Wet steel chips and parts up to 0.8 kg land on this sheet and are dragged along it by magnet bars moving underneath, while it also closes the box below, which holds some oil, against coolant. From the tail edge, the box's flanges run level for 419, curve up to 60 degrees so that the work's surface has a radius of 457, and go on straight to a butt joint with the upper sheet at 1005 along the surface; the box's walls are 229 apart inside, its side flanges reach out to 279.4 overall, a 25 wide flange crosses the tail, and all are drilled through this sheet after welding. Between flanges and sheet lies a neoprene gasket, squeezed to 1.6, with steel washers in its bolt holes. The bars come within 2.1 of the underside near the tail and must not be touched when a hand leans on the infeed with 200 N; 150 are needed a year.

The sheet has to be thin, because magnetic pull fades with distance, yet stiff enough to stay off the bars. It must not be magnetic either, or it would short the field. Stainless 304 meets that and bears coolant.

I chose 2.5 mm. With its edges merely resting, 200 N in the middle of the 229 span dishes it by 0.017 x 200 x 229² / 286,000 = 0.6, against a gap of 2.1. By the same sum a 1.5 mm sheet would dish by 2.9, more than the gap.

The blank is laser cut and rolled once, at the lower curve. It ends 107 past that curve, so the butt joint lies on a straight.

Twenty-five 7 holes take M6 screws: three across the tail and eleven along each side. Round the curve they stand 86 apart, to draw the rolled sheet down on its rolled flanges. The flanges are drilled through these holes, so the two always match.

The part in CadQuery (millimetres):

```python
"""Lower bed."""

from math import cos, radians, sin
import cadquery as cq

SIDES = NEAR, FAR = -1, 1
BED_W, BED_T = 279.4, 2.5
TAIL_WALL_X, INFEED_L = 25, 394
INCLINE = 60  # degrees: the rise
LOWER_R = 457
BED_SEAM = 1005  # along the bed: plain sheet below, pattern-rolled sheet above
BOLT_HOLE = 7
TAIL_BOLT_X, TAIL_BOLT_YS = 12, (-80, 0, 80)
GUIDE_END = 25
TAIL_RAIL_X = 133
CHEEK_BOLTS = 6
BODY_W = 235

SLOPE = radians(INCLINE)
CURVE_S = TAIL_WALL_X + INFEED_L
INCLINE_S = CURVE_S + LOWER_R * SLOPE
WALL_Y = BODY_W / 2
FLANGE_W = (BED_W - BODY_W) / 2
BOLT_Y = WALL_Y + FLANGE_W / 2
GUIDE_S = TAIL_RAIL_X - 2 * BED_T
COVER_SS = [33, 105]
INFEED_SS = [GUIDE_S + GUIDE_END, CURVE_S - GUIDE_END]
CHEEK_SS = [CURVE_S + GUIDE_END + k * (INCLINE_S - CURVE_S - 2 * GUIDE_END) / (CHEEK_BOLTS - 1) for k in range(CHEEK_BOLTS)]
INCLINE_SS = [INCLINE_S + GUIDE_END]
BOLT_SS = COVER_SS + INFEED_SS + CHEEK_SS + INCLINE_SS


def heading(s):
    return min(max(s - CURVE_S, 0) / LOWER_R, SLOPE)


def point(s, rise=0):
    """x and z at s along the line, rise to its left."""
    a, r, run = heading(s), LOWER_R - rise, max(s - INCLINE_S, 0)
    return min(s, CURVE_S) + r * sin(a) + run * cos(a), LOWER_R - r * cos(a) + run * sin(a)


def seat(s):
    """A place on the line: x along it, z to its left."""
    (x, z), a = point(s), heading(s)
    return cq.Plane(origin=(x, 0, z), xDir=(cos(a), 0, sin(a)), normal=(-sin(a), 0, cos(a)))


MID_S = (CURVE_S + INCLINE_S) / 2
strip = (
    cq.Workplane("XZ")
    .moveTo(*point(0))
    .lineTo(*point(CURVE_S))
    .threePointArc(point(MID_S), point(INCLINE_S))
    .lineTo(*point(BED_SEAM))
    .lineTo(*point(BED_SEAM, -BED_T))
    .lineTo(*point(INCLINE_S, -BED_T))
    .threePointArc(point(MID_S, -BED_T), point(CURVE_S, -BED_T))
    .lineTo(*point(0, -BED_T))
    .close()
    .extrude(BED_W / 2, both=True)
)

bolt_rows = [(TAIL_BOLT_X, TAIL_BOLT_YS)] + [(s, [side * BOLT_Y for side in SIDES]) for s in BOLT_SS]
for s, ys in bolt_rows:
    strip = strip.cut(
        cq.Workplane(seat(s))
        .pushPoints([(0, y) for y in ys])
        .circle(BOLT_HOLE / 2)
        .extrude(2 * BED_T, both=True)
    )

result = strip
```
